This is the shell of a conveyor's idler pulley, 250 a year.

- The belt is 762 mm wide, runs at 37 m/min and pulls with 1,220 N, spread over its width. The pulley's diameter is 60 mm at mid-width.
- A rib under the belt's middle keeps it on track: 6 mm wide at the root, 4 mm at the tip, 3 mm high.
- Side plates stand 770.4 mm apart. From each, a fixed hub of 44 mm diameter reaches 15 mm inward. A guard's sheet, 1.5 mm thick, lies on each plate's inner face, opposite the pulley's end.
- A steel stub, 50.08 mm in diameter and 36 mm long, sits in each end, from 17 to 53 mm inboard of the plate. The stubs' bearings are 751 mm apart.
- Life: 4 million turns in a dusty hall.
- The belt must be tightest at its rib, not at its edges.

Bending settles this part. A 6061-T6 tube of 60/48 mm bows by 5 × 1,220 × 751³ / (384 × 69,000 × 376,000) = 0.26 mm, which would slacken the belt's middle. So the outside is turned with a crown: the diameter falls by 0.5 mm over the last 254 mm at each end. Over the half turn that the belt wraps, this shortens its way at the edges by π × 0.25 = 0.79 mm, while the bow shortens it at the middle by 2 × 0.26 = 0.52 mm. So the belt stays tighter at its rib than at its edges, but it isn't tightest there: its way is longest, by another 0.07 mm, where the tapers begin, 127 mm to either side. As drawn, the tube misses that need. Each taper must run over 377 mm instead of 254, from the end to the rib's groove, with the same fall of 0.5 mm. At 127 mm from the middle it then shortens the way by π × 0.25 × 123 / 377 = 0.26 mm, which outweighs the 0.07 mm, and the edges stay as they are.

The rib's groove is 8 mm wide at the mouth, 5 mm at the floor and 3.5 mm deep. It leaves 2.5 mm of wall where the moment peaks: 115 N m on a 53/48 mm section is 24 MPa, reversed every turn. Its roots are rounded to 1.5 mm, and they and the floor are masked from the hard anodising, to protect against fatigue.

Each end is bored to 50 mm over 49 mm. The stub grips there by 0.08 mm and stops at the shoulder. The same bore clears the 44 mm hub by 3 mm all round. At 762.4 mm long, the tube keeps 4 mm from each plate, and 2.5 mm from the guard's sheet on it.

The part in build123d (millimetres):

```python
"""Idler tube. Its axis is z, and z = 0 is one end, 4 mm inboard of a side plate."""

import math
from build123d import *

BELT_W = 762
PULLEY_D = 60
RAIL_Y = 385  # half the width of the frame that the side plates stand on
HEAD_PLAY = 0.4  # between frame and side plates, both sides together
PLATE_Y = RAIL_Y + HEAD_PLAY / 2  # inner faces of the side plates, from mid-width
GROOVE_W, GROOVE_FLOOR, GROOVE_H = 8, 5, 3.5  # groove for the belt's rib: width at the mouth and at the floor, and depth
BELT_INSET = RAIL_Y - BELT_W / 2
EDGE = 0.5  # lead-in on turned and milled edges
TUBE_L = 2 * (PLATE_Y - BELT_INSET)
CROWN, CROWN_L = 0.5, 254  # the diameter falls by so much over this length at each end
GROOVE_R = 1.5  # roots of the rib's groove; against fatigue, they and its floor are masked from the hard anodising
TUBE_BORE, TUBE_SEAT_D, TUBE_SEAT_L = 48, 50, 49
TUBE_INSIDE = [(TUBE_SEAT_D, TUBE_SEAT_L), (TUBE_BORE, TUBE_L - 2 * TUBE_SEAT_L), (TUBE_SEAT_D, TUBE_SEAT_L)]


def contour(rows, inside=False, edge=EDGE):
    """Points (radius, z) along rows of (diameter, length), with a lead-in on each corner that stands out."""
    way, z, points = -1 if inside else 1, 0, []
    for k, (d, step) in enumerate(rows):
        for other, at, along in ((k - 1, z, 1), (k + 1, z + step, -1)):
            rise = way * (d - rows[other][0]) / 2 if 0 <= other < len(rows) else math.inf
            cut = 0 if not d or rise < 0.1 else rise if rise < 0.45 else min(edge, rise / 2, step / 4)
            points += [(d / 2 - way * cut, at), (d / 2, at + along * cut)][::along] if cut else [(d / 2, at)]
        z += step
    return [p for p, before in zip(points, [(-1, -1)] + points) if math.dist(p, before) > 1e-6]


def tube_r(z):
    """The crowned face's radius, that far along a tube."""
    return (PULLEY_D - CROWN * max(0, 1 - min(z, TUBE_L - z) / CROWN_L)) / 2


TUBE_CONTOUR = [(tube_r(EDGE) - EDGE, 0), *[(tube_r(z), z) for z in (EDGE, CROWN_L, TUBE_L - CROWN_L, TUBE_L - EDGE)], (tube_r(EDGE) - EDGE, TUBE_L)]
inside = TUBE_INSIDE

r, mid = PULLEY_D / 2, TUBE_L / 2
with BuildPart() as tube:
    with BuildSketch(Plane.XZ):
        Polygon(*TUBE_CONTOUR, *contour(inside, True)[::-1], align=None)
    revolve(axis=Axis.Z)
    with BuildSketch(Plane.XZ) as groove:
        Polygon((r, mid - GROOVE_W / 2), (r, mid + GROOVE_W / 2), (r - GROOVE_H, mid + GROOVE_FLOOR / 2), (r - GROOVE_H, mid - GROOVE_FLOOR / 2), align=None)
        fillet(groove.vertices().group_by(Axis.X)[0], GROOVE_R)
    revolve(axis=Axis.Z, mode=Mode.SUBTRACT)

result = tube.part
```
